- The right-hand one of two mirrored keys under a kitchen timer's display: a finger presses it to set seconds.
- Datum: centre of its dome's axis, on the plane where the shell stops the key at rest. z is the way out, rising 15°; y is up. It lies 18.3 mm before the egg's axis, 6.3 mm to the right, 18.1 mm above the table.
- Egg: 70 mm high, 56 mm across at 30 mm up.
- Opening: right of x -5.6, between an arc of R21 with its lowest point at (-6.3, -4.7) and one of R90 with its highest at (-6.3, 4.1); corners R0.7, narrowing 0.6° a side outwards. The twin's half begins at x -6.3.
- Silicone dome: socket 1.5 mm wide, z -1 to -2; foot 9 mm across on the board at z -4.5.
- Board's right edge: at x 5 up to y 3.5, where the board widens to the right; inner corner R2.
- Contact closes after 0.6 mm; travel must end by 1.5 mm.
- Up to 10 N, anywhere on the key. 100,000 a year.

The key reaches about 9 mm from its stop to the finger. Solid, it would sink and cool slowly, so it is a hollow cap of moulded ABS with 1.2 mm sides and a 1.4 mm top. The top follows the egg, 0.9 mm proud, and is still proud when the contact closes.

The cap is 0.2 mm smaller than the opening all round. A 1 mm flange reaches 0.5 mm past the opening's edge, so 0.3 mm still holds when the key is pushed hard to one side. It ends 0.2 mm short of the twin's half.

A 2 mm stem stretches the dome's 1.5 mm socket and grips in it. Two feet of 1.6 mm end at z -3, which stops the key at 1.5 mm. They stand at (5.1, 2.9) and opposite, under the side walls and outside the dome's foot. One foot alone takes 10 N at about 5 MPa, or 7 MPa for the outer one, which overhangs the board's edge a little. A key pressed at one end has sunk at least 0.75 mm in the middle when that foot lands, so it has switched.

CAD program (FreeCAD, mm):

```python
"""Second key."""

import FreeCAD as App
import Part
from FreeCAD import Vector
from math import cos, radians, sin, sqrt, tan

HEIGHT, BELLY, HEEL = 70, 30, 34
RADIUS = 28  # the same from front to back
LEAN, FACE_HEIGHT = 15, 36
FACE = App.Placement(Vector(0, 0, FACE_HEIGHT), App.Rotation(Vector(1, 0, 0), 90 - LEAN))
THIN = 1.2
DRAFT = 1
BORE_DRAFT = 0.6
PLAY = 0.2
ROOM = 0.3
CORNER = 0.5
WEDGE_ARCS = [(-26.7, 21), (-17.9, 90)]  # apex and radius of the lower and the upper edge
WEDGE_CORNER, WEDGE_PROUD, WEDGE_BLEND, BRIDGE = 0.7, 0.9, 0.4, 1.4
WEDGE_X, WEDGE_Y, WEDGE_Z = 6.3, -22, 13
SECOND = App.Placement(Vector(WEDGE_X, WEDGE_Y, WEDGE_Z), App.Rotation())
FLANGE = 0.5
FLANGE_T = 1
KEY_H = 14
KEY_RISE = 4.5
STROKE = 1.5
FOOT_D = 1.6
WEDGE_FOOT = (5.1, 2.9)
STEM_D = 2
STEM_END = -2


def egg(inset=0):
    """The solid egg, or what lies so far under its skin, seen from the key's seat."""
    points = [
        Vector(0,
               (RADIUS - inset) * sin(radians(a)),
               BELLY + ((HEIGHT - BELLY if abs(a) < 90 else HEEL) - inset) * cos(radians(a)))
        for a in range(-180, 181, 15)
    ]
    skin = Part.BSplineCurve()
    skin.interpolate(points)
    # half of the skin, closed along the axis
    top = Vector(0, 0, HEIGHT - inset)
    half = skin.toShape(skin.parameter(top), skin.LastParameter)
    profile = Part.Face(Part.Wire([half, Part.makeLine(points[-1], top)]))
    body = profile.revolve(Vector(0, 0, 0), Vector(0, 0, 1), 360)
    body.Placement = (FACE * SECOND).inverse()
    return body


def arc(centre, radius, start, end):
    """An arc between two unit directions from its centre."""
    middle = (start + end).normalize()
    return Part.Arc(*[centre + d * radius for d in (start, middle, end)]).toShape()


def wedge_outline(z, grow=0, inset=0, left=BRIDGE / 2):
    """The room between a lower and an upper arc, to the right of `left`, with round corners."""
    corner = max(WEDGE_CORNER + grow, CORNER)
    (low_apex, low_radius), (high_apex, high_radius) = WEDGE_ARCS
    low_y, high_y = low_apex + low_radius, high_apex - high_radius

    # the corners' centres lie where the edges meet when moved in by the corner radius
    x = left - grow + corner
    low_r = low_radius + grow - corner
    high_r = high_radius + grow - corner
    tip_y = (low_r**2 - high_r**2 - low_y**2 + high_y**2) / (2 * (high_y - low_y))
    origin = Vector(-WEDGE_X, -WEDGE_Y, z)
    low = origin + Vector(0, low_y, 0)
    high = origin + Vector(0, high_y, 0)
    bottom = origin + Vector(x, low_y - sqrt(low_r**2 - x**2), 0)
    tip = origin + Vector(sqrt(low_r**2 - (tip_y - low_y)**2), tip_y, 0)
    top = origin + Vector(x, high_y + sqrt(high_r**2 - x**2), 0)

    r = corner - inset
    west = Vector(-1, 0, 0)
    low_start, low_end = (bottom - low).normalize(), (tip - low).normalize()
    high_start, high_end = (tip - high).normalize(), (top - high).normalize()
    return Part.Wire([
        arc(bottom, r, west, low_start),
        arc(low, low_r + r, low_start, low_end),
        arc(tip, r, low_end, high_start),
        arc(high, high_r + r, high_start, high_end),
        arc(top, r, high_end, west),
        Part.makeLine(top + west * r, bottom + west * r),
    ])


def drafted_wedge(z, grow):
    """A wedge of the key's height that narrows upwards."""
    inset = KEY_H * tan(radians(BORE_DRAFT))
    return Part.makeLoft(
        [wedge_outline(z, grow), wedge_outline(z + KEY_H, grow, inset)], True, True
    )


def top_edges(shape):
    """The edges of the highest egg-shaped face."""
    faces = [f for f in shape.Faces if isinstance(f.Surface, Part.SurfaceOfRevolution)]
    return max(faces, key=lambda f: f.CenterOfMass.z).Edges


# keys are cored out from behind
hollow = drafted_wedge(-FLANGE_T, -PLAY - THIN).common(egg(THIN + PLAY - WEDGE_PROUD))
hollow = hollow.makeFillet(THIN / 4, top_edges(hollow))

flange = Part.Face(wedge_outline(-FLANGE_T, FLANGE)).extrude(Vector(0, 0, FLANGE_T))

# stem that carries the dome
stem = Part.makeCone(
    STEM_D / 2, STEM_D / 2 + KEY_H * tan(radians(DRAFT)), KEY_H, Vector(0, 0, STEM_END)
)
stem = stem.makeChamfer(ROOM, [min(stem.Edges, key=lambda e: e.CenterOfMass.z)])

# two feet take a hard push off the dome
foot_h = KEY_RISE - STROKE - FLANGE_T
feet = [
    Part.makeCone(
        FOOT_D / 2,
        FOOT_D / 2 - foot_h * tan(radians(BORE_DRAFT)),
        foot_h,
        Vector(x, y, -FLANGE_T),
        Vector(0, 0, -1),
    )
    for x, y in [WEDGE_FOOT, (-WEDGE_FOOT[0], -WEDGE_FOOT[1])]
]

cap = (
    drafted_wedge(0, -PLAY)
    .fuse(flange)
    .cut(hollow)
    .fuse(stem)
    .multiFuse(feet)
    .common(egg(-WEDGE_PROUD))
)

# the key's top is the higher of the two egg-shaped faces
result = cap.makeFillet(WEDGE_BLEND, top_edges(cap))
Part.show(result)
```
